As a pool robot is lifted out, some 12 L of water must leave its bin through two floor drains in about 15 seconds while the debris stays in; each drain needs a screen. A drain is a row of four windows covering 76 × 30 mm, with 3 mm bars between them. From the centre of that field, four 2.9 mm screws pass at x ±24, y −22 and x ±24, y 24. The screen lies flat on the bin's floor under a clamping frame, within a free area of 90 × 64 mm. It is wet with chlorinated water all season and carries wet leaves and grit. We need 60,000 a year.

Speed decides the cloth here. Polyester with 300 micrometre openings is half open, which leaves about 1,000 mm² of the windows free in each drain. Finer cloth would hold more sand but clog and drain more slowly; the price is that grit below 0.3 mm can leave with the water.

The screen is 86 × 58 mm and 0.3 mm thick. It overlaps the windows by 5 mm at the ends and by 13 and 15 mm along the sides, where the screws pass. Four 3.3 mm holes clear the screws and leave at least 4 mm of cloth to the edge, so the clamped cloth can't pull out.

It is a flat sheet with rounded corners, cut with its holes in one stroke of a steel-rule die.

CAD program (build123d, mm):

```python
"""Drain mesh."""

from math import acos, cos, tan
from build123d import *

CLEAR = 3.3
DRAIN_FLAP_SCREWS, DRAIN_FRAME_SCREWS = [(-24, -22), (24, -22)], [(-24, 24), (24, 24)]
MESH_T = 0.3


def rect(x0, x1, y0, y1, r=0):
    return [(x0, y0, r), (x1, y0, r), (x1, y1, r), (x0, y1, r)]


def turns(corners):
    """Each corner with its radius, the way in and the way out."""
    points = [Vector(x, y) for x, y, _ in corners]
    for k, point in enumerate(points):
        yield point, corners[k][2], (point - points[k - 1]).normalized(), (points[(k + 1) % len(points)] - point).normalized()


def rim(corners, z=0):
    """The outline as a wire at height z."""
    bends, lift = [], Vector(0, 0, z)
    for point, r, a, b in turns(corners):
        half = acos(a.dot(b)) / 2
        middle = point + (b - a).normalized() * (r / cos(half) - r)
        bends.append((point - a * r * tan(half) + lift, middle + lift, point + b * r * tan(half) + lift, r))
    edges = []
    for (start, middle, end, r), following in zip(bends, bends[1:] + bends[:1]):
        if r:
            edges.append(Edge.make_three_point_arc(start, middle, end))
        edges.append(Edge.make_line(end, following[0]))
    return Wire(edges)


DRAIN_MESH = rect(-43, 43, -28, 30, 4)
outline = DRAIN_MESH
holes = DRAIN_FLAP_SCREWS + DRAIN_FRAME_SCREWS
thickness = MESH_T

with BuildPart() as sheet:
    with BuildSketch():
        add(Face(rim(outline)))
        with Locations(*holes):
            Circle(CLEAR / 2, mode=Mode.SUBTRACT)
    extrude(amount=thickness)

result = sheet.part
```
